Two rear legs of a drone are held in metal sockets, and each socket is clamped between two cross frames in the pod's belly. Design the forward one.

- Datum: keel plane and ground.
- The shell's outside here: half width 112 at height 369, bottom at 200, rounded with exponent 2.8; wall 0.9, with a keel strip 0.4 thick inside.
- Socket screws, M4 with 9 mm washers: at ±57.9, height 227.9, and ±42.3, height 251.1.
- A hard landing puts 40 N m on each socket, of which this frame takes half.
- Power leads cross above it, from height 285 up.
- It is bonded into the shell. Light weight matters.
- 200 a year.

The landing moment decides this piece. Half of 40 N m on two screws 28 mm apart is about 710 N each. In 4 mm birch plywood, under a 4 mm screw, that is some 45 MPa before the leg's direct load and before the clamped washers take any by friction. Plywood bears around 65, so 4 mm is enough but not generous.

It is laser-cut, with 4.5 mm holes so that the screws find the sockets' threads. The lower edge follows the shell 1.1 mm inside its surface, which leaves room for wall and glue and spreads the load into the skin. Across the keel it is cut flat, about 1.8 mm inside the surface, to clear the strip.

The top is cut straight at height 268. That keeps over 14 mm of wood above the upper screws and stays clear of the leads. A window of 46 × 32 between the sockets saves weight and leaves 19 mm to the nearest screw hole.

The part in build123d (millimetres):

```python
"""Tail brace, lying flat: x to starboard from the keel plane, y up from the ground, z aft from its front face."""

import math
from bisect import bisect
from functools import cache
from build123d import *

POD_WALL = 0.9
GLUE = 0.2
POD_TAPE = (16, 0.4)
LEAN = 0.03  # draft of a shell at its seam
ROOM = POD_WALL + GLUE
PLY, FRAME_T, SLOT_PLAY = 3, 4, 0.15
POD = [(6, 17, 309, 275, 292), (15, 32, 321, 264, 294), (35, 53, 341, 251, 301), (80, 79, 372, 235, 314), (150, 106, 410, 215, 332),
       (250, 123, 447, 203, 352), (350, 129, 471, 197, 366), (450, 130, 482, 193, 374), (580, 128, 484, 190, 378), (700, 124, 478, 190, 378),
       (850, 114, 456, 198, 370), (1000, 91, 421, 222, 354), (1100, 66, 392, 248, 340), (1175, 43, 368, 274, 326)]
POD_FULL = (2.2, 2.8)  # 2 is an ellipse: above and below the chine
POD_STATIONS = [3, 6, 10, 16, 25, 37, 53, 73, 98, 128, 165, 205, *range(250, 1151, 50), 1185]
BEARER_Y = 95
BEARER_Z = (364, 396)
BEARER_TAB = 22
TAIL_BRACE_TOP = 268
FRAME_X = {"nose": 118, "floor": 312, "leg brace": 428, "leg": 478, "front": 543, "rear": 806, "tail brace": 863, "tail": 913}  # front faces
LONGERON_Y, LONGERON_Z, LONGERON_D = 80, 335, 10
TAB = 30
FOOT_Y = 195
FOOT_SEAT = 14
LEGS = {"front": (455, 30), "rear": (890, 34)}  # x, splay
LEG_T = 4
SOCKET_T = 10
SOCKET_GROOVE = 2
SOCKET_BOLTS = (254, 282)
SOCKET_SCREW_Z = (SOCKET_T + SOCKET_GROOVE) / 2
SIDES = {"left": -1, "right": 1}
FAR = 4000


def table(rows, x):
    """The row at x, on curves that pass through the given rows and never overshoot them."""
    steps = [b[0] - a[0] for a, b in zip(rows, rows[1:])]
    rates = [[(v - u) / h for u, v in zip(a[1:], b[1:])] for a, b, h in zip(rows, rows[1:], steps)]
    inner = [[3 * (g + h) / ((2 * h + g) / p + (h + 2 * g) / q) if p * q > 0 else 0 for p, q in zip(a, b)]
             for a, b, g, h in zip(rates, rates[1:], steps, steps[1:])]
    slopes = [rates[0], *inner, rates[-1]]
    k = min(max(bisect([r[0] for r in rows], x) - 1, 0), len(steps) - 1)
    h = steps[k]
    t = min(max((x - rows[k][0]) / h, 0), 1)
    past = x - rows[k][0] - t * h
    return [(1 + 2 * t) * (1 - t) ** 2 * a + t * (1 - t) ** 2 * h * p + t * t * (3 - 2 * t) * b + t * t * (t - 1) * h * q + past * (p if past < 0 else q)
            for a, b, p, q in zip(rows[k][1:], rows[k + 1][1:], slopes[k], slopes[k + 1])]


def spline(points):
    return Edge.make_spline(list(points), parameters=list(range(len(points))))


def closed(*items):
    """A closed wire through edges and points, with straight lines where they don't meet."""
    ends = [(i @ 0, i @ 1) if isinstance(i, Edge) else (Vector(i), Vector(i)) for i in items]
    edges = []
    for item, (_, end), (start, _) in zip(items, ends, ends[1:] + ends[:1]):
        edges += [item] if isinstance(item, Edge) else []
        edges += [Edge.make_line(end, start)] if (end - start).length > 1e-5 else []
    return Wire(edges)


def slab(x=(-FAR, FAR), y=(-FAR, FAR), z=(-FAR, FAR)):
    (x0, x1), (y0, y1), (z0, z1) = sorted(x), sorted(y), sorted(z)
    return Solid.make_box(x1 - x0, y1 - y0, z1 - z0, Plane((x0, y0, z0)))


def across(shape, plane=Plane.XZ):
    return shape.mirror(plane)


def cut_face(body, plane):
    """The section of a body, in the plane's own coordinates."""
    found = body.intersect(Face.make_rect(FAR, FAR, plane))
    return plane.to_local_coords(max(found.faces(), key=lambda f: f.area))


def upright(face):
    return face if face.normal_at().Z > 0 else -face


def rim_at(wall):
    """Half bodies run a little past their seam, and their rooms further."""
    return -0.6 if wall > 0 else -0.3


def half_hull(point, stations, up, wall, lip):
    """Half a body along x whose skin is point(x, angle), set in by wall. lip carries it on past the seam, for its mould."""
    sections, steps = [], 20
    for x in stations:
        points, middle = [], (point(x, 0) + point(x, math.pi)) / 2
        for k in range(steps + 1):
            p, a = point(x, math.pi * k / steps), min(max(math.pi * k / steps, 0.01), math.pi - 0.01)
            out = (point(x, a + 0.005) - point(x, a - 0.005)).cross(Vector(1, 0, 0)).normalized()
            out *= math.copysign(1, out.dot(p - middle))
            points.append(p - out * wall * math.hypot(1, (point(x + 0.2, a) - point(x - 0.2, a)).dot(out) / 0.4))
        for k in (0, -1):
            points[k] += up * (rim_at(wall) - points[k].dot(up))
        skirt = [p - up * lip + (p - middle).normalized() * lip * 2 * LEAN for p in (points[-1], points[0])] if lip else []
        sections.append(closed(spline(points), *skirt))
    return Solid.make_loft(sections)


def oval(a, wide, high, full):
    """A point of a full oval that leaves its seam (a = 0) with draft: along the seam, and away from it."""
    c, s = math.cos(a), math.sin(a)
    r = (abs(c) ** full + abs(s) ** full) ** (-1 / full)
    return r * c * (wide - LEAN * high * abs(r * s) * abs(r * c)), high * r * s


def pod_point(x, a):
    half, top, bottom, chine = table(POD, x)
    above = math.cos(a) > 0
    z, y = oval(a, top - chine if above else chine - bottom, half, 2 + (POD_FULL[not above] - 2) * (1 - math.exp(-x / 120)))
    return Vector(x, y, chine + z)


@cache
def pod_form(wall=0.0, lip=0.0):
    """The starboard half of the pod."""
    return half_hull(pod_point, POD_STATIONS, Vector(0, 1, 0), wall, lip)


def pod_section(plane, wall):
    """The pod's section on a plane whose own x or y runs to starboard."""
    sideways = plane.x_dir.Y > 0.5
    half = upright((cut_face(pod_form(wall), plane) & (slab(x=(0, FAR)) if sideways else slab(y=(0, FAR)))).face())
    return (half + upright(across(half, Plane.YZ if sideways else Plane.XZ))).face()


def where(place, *point):
    return (place * Pos(*point)).position


def leg_place(name, side):
    """A leg's middle, from its foot: y runs up the leg, z outward and up."""
    x, splay = LEGS[name]
    return Pos(x, side * FOOT_Y, FOOT_SEAT) * Rot(0, 0, 90 + 90 * side) * Rot(90 - splay, 0, 0)


def plate(sketch, thick):
    with BuildPart() as part:
        extrude(sketch, thick, dir=(0, 0, 1))
    return part.part


def frame_sketch(name, windows, tabs=(), holes=()):
    """A frame to the pod's section, with the longerons' holes. windows: width, bottom, top; tabs: a deck's underside, where its tabs stand."""
    x = FRAME_X[name]
    section = pod_section(Plane.YZ.offset(x if x < POD[7][0] else x + FRAME_T), ROOM)
    taped = (section & slab(x=(POD_TAPE[0] / 2, FAR))).bounding_box()
    with BuildSketch() as sketch:
        add((section & slab(y=(taped.min.Y + POD_TAPE[1], taped.max.Y - POD_TAPE[1]))).face())
        with Locations((LONGERON_Y, LONGERON_Z), (-LONGERON_Y, LONGERON_Z)):
            Circle((LONGERON_D + SLOT_PLAY) / 2, mode=Mode.SUBTRACT)
        for wide, bottom, top in windows:
            with Locations((0, (bottom + top) / 2)):
                RectangleRounded(wide, top - bottom, min(top - bottom, wide) / 3, mode=Mode.SUBTRACT)
        for z, y in tabs:
            with Locations((y, z + PLY / 2), (-y, z + PLY / 2)):
                Rectangle(TAB + SLOT_PLAY, PLY + SLOT_PLAY, mode=Mode.SUBTRACT)
        if name in ("front", "rear"):
            with Locations([(side * (BEARER_Y + FRAME_T / 2), sum(BEARER_Z) / 2) for side in SIDES.values()]):
                Rectangle(FRAME_T + SLOT_PLAY, BEARER_TAB + SLOT_PLAY, mode=Mode.SUBTRACT)
        for d, places in holes:
            with Locations(list(places)):
                Circle(d / 2, mode=Mode.SUBTRACT)
    return sketch.sketch


def socket_bolts(name):
    """Where the leg sockets' screws pass their frame: y, z."""
    return [tuple(where(leg_place(name, side), 0, s, socket_middle()))[1:] for side in SIDES.values() for s in SOCKET_BOLTS]


def socket_middle():
    return LEG_T / 2 - SOCKET_GROOVE + SOCKET_SCREW_Z


name = "tail brace"
top = TAIL_BRACE_TOP
window = (46, 218, 250)
legs = "rear"

result = plate(frame_sketch(name, [window], holes=[(4.5, socket_bolts(legs))] if legs else []) & slab(y=(0, top)), FRAME_T)
```
